A cart's battery lies in an open-topped sheet metal tray with two tall, thin side walls. Cross members are needed that stop the walls from spreading, give the cables something to lie on, and hold the battery's inner end down while it is drawn out.

- The walls' inner faces are 209 mm apart; each is 1.5 mm thick and has a 4.5 mm hole for every member, on a common axis. That axis is the datum.
- The battery's top lies 7.5 mm below it, and the lowest cable 4.5 mm above it.
- A battery nearly out pushes up with 170 N, spread over the middle 180 mm.
- They are fitted from outside the walls, where little room is left.
- 300 a year, three to a cart.

Between battery and cables there is room for about 12 mm of height, and cables must not chafe, so a round bar suits. I take drawn 6061-T6 of 8 mm and only machine its ends in the lathe. It clears the battery by 3.5 mm and the cables by 0.5 mm.

The length is 209 mm, so the faced ends seat squarely on both walls and hold them at the right distance. Each end has an M4 thread, 9 mm deep. An M4 × 8 button-head screw through the 1.5 mm wall uses 6.5 mm of it, and 2 mm of metal remains round the thread.

Taken as simply supported, the bar sees 170 × (209/4 − 180/8) = 5.1 N m. An 8 mm round has a section modulus of 50 mm³, so the stress is about 100 MPa, well under half of the alloy's yield.

The model, in CadQuery:

```python
"""Tie bar."""

import math
import cadquery as cq

BOX_W = 212
BOX_T = 1.5
BAR_D = 8
BAR_L = BOX_W - 2 * BOX_T
BAR_THREAD = 9
PITCH = {3: 0.5, 4: 0.7, 5: 0.8, 6: 1, 8: 1.25}


def tap_drill_depth(d, depth):
    return math.ceil(depth + 3 * PITCH[d])


def tapped(body, face, d, depth):
    return (
        body.faces(face)
        .workplane(origin=(0, 0, 0))
        .cboreHole(d - PITCH[d], d, depth, tap_drill_depth(d, depth))
    )


part = cq.Workplane("XY").circle(BAR_D / 2).extrude(BAR_L / 2, both=True)
part = tapped(part, ">Z", 4, BAR_THREAD)
part = tapped(part, "<Z", 4, BAR_THREAD)

result = part
```
